- A hinge pin on which a leg of a worn walking frame rolls sideways. The same pin serves hip and ankle.
- Fork: two cheeks with 12 mm holes, each from 16.1 to 25.1 mm from the middle.
- Lug between them: two plain bushes, 12 mm bore and 12 mm long, whose outer ends lie 16 mm from the middle.
- Worst load, at the hip: 113 N m that tries to tip the lug along the pin's length, with 420 N of weight.
- Slow swing, 16 to 20 degrees each way, on damp floors.
- It goes in from one side and comes out with hand tools.
- We need 80 a year, for a suit that must stay light.

The tipping moment loads the pin as a pair of forces. Each cheek gives 113 / 0.0412 = 2,740 N, and at one of them half the weight adds 210 N. This acts 10.6 mm from the middle of the nearest bush, so the pin bends with 31 N m. With an 11.96 mm outside and a 6.5 mm bore the section modulus is 153 mm³ and the stress 204 MPa. Soft stainless would be near its yield; quenched and tempered 42CrMo4 has ample margin.

The bore runs right through. It takes out about 15 g and little strength, since it lies near the neutral line.

A 16 mm head, 2 mm thick, stops the pin at one cheek. At the other end a groove 9 mm across takes an E-clip. It starts 50.3 mm from the head, against 50.2 over the fork, and is 0.05 mm wider than the 1.1 mm clip, so the pin has 0.15 mm of end play. The pin is turned, and nickel-plated against damp.

CAD program (build123d, mm):

```python
"""Roll pin. z runs along it from the underside of the head, which lies on a cheek's outer face, 25.1 from the fork's middle."""

from build123d import *

PIN_D = 12
CHEEK_X = (16.1, 25.1)


def turned(steps, mode=Mode.ADD):
    """Revolves a half section given by corners (diameter, z), with a chamfer as a third number."""
    points, corners = [Vector(s[0] / 2, s[1]) for s in steps], []
    for k, (point, step) in enumerate(zip(points, steps)):
        near = (points[k - 1], points[(k + 1) % len(points)])
        corners += [point + (p - point).normalized() * step[2] for p in near] if len(step) > 2 else [point]
    revolve(Plane.XZ * Face(Wire.make_polygon(corners)), Axis.Z, mode=mode)


with BuildPart() as pin:
    groove, d = 2 * CHEEK_X[1] + 0.1, PIN_D - 0.04
    turned([(6.5, -2), (16, -2, 0.5), (16, 0), (d, 0), (d, groove), (9, groove), (9, groove + 1.15), (d, groove + 1.15), (d, groove + 3.5, 0.5), (6.5, groove + 3.5)])  # groove for DIN 6799 9

result = pin.part
```
